- Left end of a 3D printer's gantry: it rides up a guide rod and carries the cross rods and the belt motor.
- Datum: guide rod's axis at the part's underside; x toward the head, y back, z up.
- Guide rod: 8 mm, vertical, with two ball bushes 15 x 24 mm.
- Lift nut: at x = 17, y = 0; barrel 10.2 mm, flange 24 mm, M3 screws on an 18 mm circle.
- Cross rods: 8 mm, along x at y = 15, z = 7 and 52, ending at x = -3.
- Motor: 42.3 mm square, M3 on a 31 mm square, axis at x = -32, z = 28; face at y = 23.5, shaft forward. Belt runs at y = 15, z = 23 and 33; drive force up to 80 N.
- Home switch: 20 x 10 x 6.4 mm, screws 9.5 mm apart, below the part; plunger toward x, pressed when the head reaches x = 29.
- Frame behind: y = 28, from x = 2 toward the head; the motor's body passes outside it.
- 100 a year.

Belt and cross rods share the plane y = 15, so I build one slab, 17 mm thick, around that plane and add a tube for the bushes. The belt's pull then goes straight into the rods, with no twist on the guide.

The part is 58 mm high, which puts the bushes' centres 34 mm apart. Their bore is 14.92 mm, and a 1 mm slit lets the tube spring round them. A small ring inside snaps into each bush's groove.

The rods sit 32 mm deep in sockets reamed to 7.97 mm. Between them, a 10 x 18 mm tunnel lets both belt runs through.

Outside the tube, the slab reaches round the pulley like a hook and holds the motor at three corners. The lift nut drops into a 25 mm boss, with two threaded inserts for its screws. A pad underneath carries the switch.

It is printed in ABS, upside down, so that the tube stands upright and comes out round.

The model, in FreeCAD:

```python
"""X motor end."""

import math
import FreeCAD as App
import Part
from FreeCAD import Vector

PROFILE = 30
HALF = PROFILE / 2
M3_CLEAR = 3.4
M3_SINK = 6.2
INSERT_D = 4
INSERT_L = 4
PILOT_22 = 1.75
LEAD_IN = 0.5
ROD_D, TIGHT, SLIT_TIGHT = 8, 0.03, 0.08  # the rods are pressed into reamed sockets, which are strained 0.4 %; the slit tube springs round its bushes
ROD_SOCKET, DRILL_POINT = ROD_D - TIGHT, 118
BUSH_D, BUSH_L, BUSH_GROOVE = 15, 24, (3.25, 4.35)  # LM8UU
MOTOR_PITCH = 31
MOTOR_HOLES = [(a * MOTOR_PITCH / 2, b * MOTOR_PITCH / 2) for a in (-1, 1) for b in (-1, 1)]
SWITCH_PITCH = 9.5
SWITCH_FREE = 8.9
SWITCH_PRESSED = 0.8
FRAME_W = 360
SIDE_X = FRAME_W / 2 - HALF
Z_ROD_OFF = 17
Z_ROD_X = SIDE_X + Z_ROD_OFF
NUT_BARREL = 10.2
NUT_L = 15
NUT_CIRCLE = 18
NUT_OFF = NUT_CIRCLE / 2 * math.cos(math.radians(45))
END_H = 58
X_RODS = (7, 52)
X_BELT_Z = 28
X_ROD_Y, X_ROD_L, END_FRONT, END_BACK = 15, 370, 6.5, 23.5
TUBE_R = 10.5
END_IN = 29
X_MOTOR_OFF = 32
X_MOTOR_SCREWS = [(a, b) for a, b in MOTOR_HOLES if a > 0 or b > 0]
X_SWITCH = (END_IN + SWITCH_PRESSED - SWITCH_FREE, X_ROD_Y, -3.5)
LEFT, BACK, UP, DOWN = (Vector(*v) for v in ((-1, 0, 0), (0, 1, 0), (0, 0, 1), (0, 0, -1)))


def block(x, y, z):
    """A box between two values on each axis."""
    return Part.makeBox(x[1] - x[0], y[1] - y[0], z[1] - z[0], Vector(x[0], y[0], z[0]))


def boss(d, at, way, length):
    return Part.makeCylinder(d / 2, length, Vector(*at), way)


def hole(d, at, way, depth, lead=0):
    """A hole from its mouth inward, with a lead-in chamfer if asked."""
    tool = boss(d, at, way, depth)
    if lead:
        tool = tool.fuse(Part.makeCone(d / 2 + lead, d / 2, lead, Vector(*at), way))
    return tool


def sunk_hole(d, head, sunk, at, way, depth):
    return hole(d, at, way, depth).fuse(hole(head, at, way, sunk))


def insert_hole(at, way, depth=INSERT_L + 2):
    return hole(INSERT_D, at, way, depth)


def socket_sizes(depth, d=ROD_SOCKET):
    """Length of the full bore and of the drill's point, where a chamfered rod goes in by depth."""
    slope = math.tan(math.radians(DRILL_POINT / 2))
    return depth - (d / 2 - ROD_D / 2 + LEAD_IN) / slope, d / 2 / slope


def rod_socket(at, way, depth, d=ROD_SOCKET):
    """Drilled out and reamed after printing; the rod's end seats in the drill's point."""
    bore, point = socket_sizes(depth, d)
    tip = Part.makeCone(d / 2, 0, point, Vector(*at) + way * bore, way)
    return hole(d, at, way, bore, LEAD_IN).fuse(tip)


def prism(axis, outline, span):
    """An outline in the two other coordinates, extruded along an axis between two values."""
    k = "xyz".index(axis)
    points = [Vector(*p[:k], span[0], *p[k:]) for p in outline]
    face = Part.Face(Part.makePolygon(points + points[:1]))
    return face.extrude(Vector(*[(i == k) * (span[1] - span[0]) for i in range(3)]))


def turned(outline):
    """An outline of (radius, z), revolved about z."""
    points = [Vector(r, 0, z) for r, z in outline]
    face = Part.Face(Part.makePolygon(points + points[:1]))
    return face.revolve(Vector(0, 0, 0), UP, 360)


def bevelled(x, y, c):
    """A rectangle's outline with its corners cut by c."""
    return [(x[0] + c, y[0]), (x[1] - c, y[0]), (x[1], y[0] + c), (x[1], y[1] - c), (x[1] - c, y[1]), (x[0] + c, y[1]), (x[0], y[1] - c), (x[0], y[0] + c)]


def about(half, middle=0):
    return middle - half, middle + half


X_SOCKETS = [((END_IN, X_ROD_Y, z), LEFT, END_IN - Z_ROD_X + X_ROD_L / 2) for z in X_RODS]


def x_end():
    """What both X ends share, as for the left one; from the Z rod's axis, on the underside."""
    bore, ridge, deep = (BUSH_D - SLIT_TIGHT) / 2, BUSH_D / 2 - 1, BUSH_L + 0.25  # a layer to spare behind each bush
    barb, (a, b) = BUSH_D / 2 - 0.3, BUSH_GROOVE  # a ring snaps into each bush's outer groove
    half = [(0, 0), (bore + LEAD_IN, 0), (bore, LEAD_IN), (bore, a + 0.05), (barb, a + 0.3), (barb, b - 0.3), (bore, b - 0.05), (bore, deep), (ridge, deep + 1)]
    end = block((-TUBE_R, END_IN), (END_FRONT, END_BACK), (0, END_H))
    end = end.fuse(boss(2 * TUBE_R, (0, 0, 0), UP, END_H)).removeSplitter()
    end = end.fuse(boss(25, (Z_ROD_OFF, 0, END_H), DOWN, 8)).removeSplitter()  # carries the nut
    end = end.cut(block((END_IN, END_IN + 5), about(HALF), (0, END_H)))
    end = end.cut(turned(half + [(r, END_H - z) for r, z in half[::-1]]))
    slit = block(about(0.5), about(TUBE_R / 2, -TUBE_R), (0, END_H))  # lets the tube spring round the bushes
    end = end.cut(slit.rotated(Vector(0, 0, 0), UP, 35))
    end = end.cut(hole(NUT_BARREL + 0.2, (Z_ROD_OFF, 0, END_H), DOWN, NUT_L, LEAD_IN))
    for a in (-1, 1):
        end = end.cut(insert_hole((Z_ROD_OFF + a * NUT_OFF, -a * NUT_OFF, END_H), DOWN))
    for place in X_SOCKETS:
        end = end.cut(rod_socket(*place))
    end = end.cut(prism("x", bevelled(about(5, X_ROD_Y), about(9, X_BELT_Z), 3), (-TUBE_R, END_IN)))  # way for the belt
    return end.removeSplitter()


shared, far = x_end(), -X_MOTOR_OFF - 21
end = prism("y", [(-TUBE_R, END_H), (far + 10, END_H), (far, END_H - 10), (far, 38.5), (far + 10, 38.5), (far + 14, 43), (-23.5, 43),
                  (-15.5, X_BELT_Z), (-23.5, 14), (-23.5, 4.5), (-TUBE_R, 4.5)], (END_FRONT, END_BACK))
end = end.cut(prism("x", bevelled(about(5, X_ROD_Y), about(9, X_BELT_Z), 3), (-24, -TUBE_R)))
end = end.fuse(shared).removeSplitter()
for x, z in X_MOTOR_SCREWS:
    end = end.cut(sunk_hole(M3_CLEAR, M3_SINK, 5, (x - X_MOTOR_OFF, END_FRONT, X_BELT_Z + z), BACK, END_BACK - END_FRONT))
pad = prism("y", [(10, 0), (13.5, X_SWITCH[2]), (END_IN, X_SWITCH[2]), (END_IN, 0)], (END_FRONT, END_BACK))  # pad for the switch
end = end.fuse(pad).removeSplitter()
for a in (-1, 1):
    end = end.cut(hole(PILOT_22, (X_SWITCH[0], X_SWITCH[1] + a * SWITCH_PITCH / 2, X_SWITCH[2]), UP, 7.2))

result = end.removeSplitter()
Part.show(result)
```
